At each end of its stroke, the piston of an air cylinder arrives with 2.7 J while air pushes it on with up to 4,536 N, and this part must stop it before metal meets metal. It sits in a piston recess 65 mm across and 3 mm deep, with an undercut of 66.6 × 1.5 mm at the floor, and lands on a flat ring of 52 to 65 mm diameter that is 2 mm from the piston's face at first touch. Air fed in outside it must also reach the space inside it when the piston starts back; it works at -10 to 60 °C, and 10,000 are needed a year.

The stop has less than 2 mm to work in, so it needs a stiff, tough rubber: polyurethane of 90 Shore A, injection moulded.

The ring is 5 mm thick, 3 mm in the recess and 2 mm proud. Its face covers about 1,050 mm². I estimate 8,400 N/mm, to be tested. Energy and thrust together then give 12.7 kN and a squeeze of 1.5 mm, which leaves 0.5 mm.

A flange 66.4 mm across and 1.4 mm thick snaps into the undercut and grips 0.7 mm a side, so it needs no glue or screws. Bore and outside have 2° of draft.

Four notches, 4 mm wide and 1.8 mm deep, cross the face. Without them, air would at first push only on the piston's outer ring. They are shallower than the 2 mm that stands proud, so they don't cut into the part held by the recess.

CAD program (FreeCAD, mm):

```python
"""Bumper."""

import math
import FreeCAD as App
import Part
from FreeCAD import Vector

CHAMFER = 0.5
STOP_IN, STOP_OUT = 52, 65  # inner and outer diameter of the flat ring that the bumper lands on
RECESS_D, RECESS_DEPTH = STOP_OUT, 3
UNDERCUT_D, UNDERCUT_W = RECESS_D + 1.6, 1.5
BUMPER_PROUD, BUMPER_BORE, BUMPER_PLAY, BUMPER_DRAFT = 2, STOP_IN, 0.1, 2
NOTCHES, NOTCH_W, NOTCH_DEPTH, NOTCH_ANGLE = 4, 4, 1.8, 60

height, flange = RECESS_DEPTH + BUMPER_PROUD, UNDERCUT_W - BUMPER_PLAY
outer, rim, slope = RECESS_D / 2 - BUMPER_PLAY, UNDERCUT_D / 2 - BUMPER_PLAY, math.tan(math.radians(BUMPER_DRAFT))
profile = [(BUMPER_BORE / 2 + height * slope, 0), (rim - CHAMFER, 0), (rim, CHAMFER), (rim, flange), (outer, flange),
           (outer - (height - flange) * slope, height), (BUMPER_BORE / 2, height)]
points = [Vector(x, 0, z) for x, z in profile]
bumper = Part.Face(Part.makePolygon(points + points[:1])).revolve(Vector(0, 0, 0), Vector(0, 0, 1), 360)

top = NOTCH_W / 2
bottom = top - NOTCH_DEPTH / math.tan(math.radians(NOTCH_ANGLE))
points = [Vector(0, -top, height), Vector(0, -bottom, height - NOTCH_DEPTH),
          Vector(0, bottom, height - NOTCH_DEPTH), Vector(0, top, height)]
notch = Part.Face(Part.makePolygon(points + points[:1])).extrude(Vector(RECESS_D, 0, 0))
for k in range(NOTCHES):  # they let air into the room round the rod
    bumper = bumper.cut(notch.rotated(Vector(0, 0, 0), Vector(0, 0, 1), 360 * k / NOTCHES))

result = bumper
Part.show(result)
```
